Under the domed head of the pivot post in a pair of tailor's shears goes a ring that keeps the steel head off the lacquered handle while the post is pressed home. The head is 13.5 mm across, its rim rounded by 0.5 mm, and its underside stops 0.8 mm above the handle's flat face; below it the post is 7.2 mm across, before a straight knurl is rolled on it, with a 0.3 mm radius in the corner, and the flat face leaves room for a ring up to 25 mm across, centred on the post. In use it carries a steady 60 N and doesn't turn, it is in full view in damp workrooms and should look finished, and 120,000 are needed a year.

The 0.8 mm gap under the head sets the thickness, so the ring can be pierced, coined and blanked from plain strip. I choose brass C260: it stamps well and doesn't rust, though bare brass dulls with handling.

The 7.7 mm bore leaves 0.25 mm all round the post before knurling; the crests of a knurl of 0.5 mm pitch take about half of that, and the ring still drops over them. At 19 mm across, the ring shows 2.75 mm beyond the head and spreads the pressing force over more of the lacquer. The 60 N in use is small: over the 76 mm² under the flat of the head it is 0.8 MPa.

For looks, 60 fine rays run out from under the head's rim. They are only 0.05 mm deep and fade out after 2.4 mm, so the outer rim stays plain and the ring keeps its full thickness where it is clamped.

The part in FreeCAD (millimetres):

```python
"""Head washer."""

import math
import FreeCAD as App
import Part
from FreeCAD import Vector

HEAD_D = 13.5
HEAD_R = 0.5
WASHER_D, WASHER_BORE, WASHER_T = 19, 7.7, 0.8
SERRATIONS, SERRATION_L, SERRATION_R, SERRATION_DEPTH = 60, 2.4, 0.8, 0.05  # fine rays that run out from under the head


def flat_ring(outside, bore, thickness):
    return Part.makeCylinder(outside / 2, thickness).cut(Part.makeCylinder(bore / 2, thickness))


run_out = math.atan(SERRATION_DEPTH / SERRATION_L)
serration = Part.makeCylinder(
    SERRATION_R,
    2 * SERRATION_L,
    Vector(HEAD_D / 2 - HEAD_R, 0, WASHER_T + SERRATION_R - SERRATION_DEPTH),
    Vector(math.cos(run_out), 0, math.sin(run_out)),
)

washer = flat_ring(WASHER_D, WASHER_BORE, WASHER_T)
for i in range(SERRATIONS):
    washer = washer.cut(serration.rotated(Vector(0, 0, 0), Vector(0, 0, 1), i * 360 / SERRATIONS))

result = washer
Part.show(result)
```
